A car charger's 19 mm rubber cables bend sharply where they leave the case and the connector's handle. A flexible boot is wanted at all three exits, one design for both kinds of seat.

- Seat in a gland nut (two): a mouth 34.1 mm across and 9 mm long. Behind it is a recess 37.1 mm across and 2.2 mm deep, closed by a hard ring when the nut is tight.
- Seat in the handle (one): a 34.1 mm hole in a 2.5 mm end wall, with a rib 2.6 to 2.8 mm behind the wall. The handle closes round the boot from two sides.
- The boot is pushed along the cable by hand and shall close on it at the outer end.
- Load: 200 N sideways on the cable. Clamps and seals behind the boot take the pull along it.
- Sun, rain, -30 to 50 °C.
- 60,000 a year.

To spread a bend, the boot has to be stiff at its seat and soft at its tip. It is injection moulded in TPE, which flexes and can be moulded in one shot with its flange.

The flange is 37 mm across and 2.5 mm thick. The gland squeezes it by 0.3 mm, and in the handle it has 0.1 to 0.3 mm of play, so one boot suits both. A 34 mm neck, 10 mm long, fills the nut's 9 mm mouth.

From there the outside tapers over 56 mm to 21.4 mm. The wall falls from 4.3 mm to 1.3 mm, so the cable's curve starts gently instead of at an edge.

The bore is 27 mm at the flange and narrows to 18.8 mm at the tip. Only the last 9 mm or so grips the 19 mm cable, which lets the boot slide on by hand. The wide end also lets the core pull straight out.

The model, in CadQuery:

```python
"""Boot."""

import cadquery as cq

CABLE_D = 19
BOOT_D, BOOT_L, BOOT_NECK, BOOT_FLANGE, BOOT_LIP = 34, 66, 10, 37, 2.5


def turned(points):
    """Points (r, z), revolved about z."""
    return cq.Workplane("XZ").polyline(points).close().revolve(360, (0, 0, 0), (0, 1, 0))


r, tip = BOOT_D / 2, CABLE_D / 2 - 0.1

result = turned([
    (13.5, -BOOT_LIP),
    (BOOT_FLANGE / 2, -BOOT_LIP),
    (BOOT_FLANGE / 2 - 0.1, 0),
    (r, 0),
    (r - 0.1, BOOT_NECK),
    (tip + 1.3, BOOT_L),
    (tip, BOOT_L),
    (tip + 0.15, BOOT_L - 14),
])
```
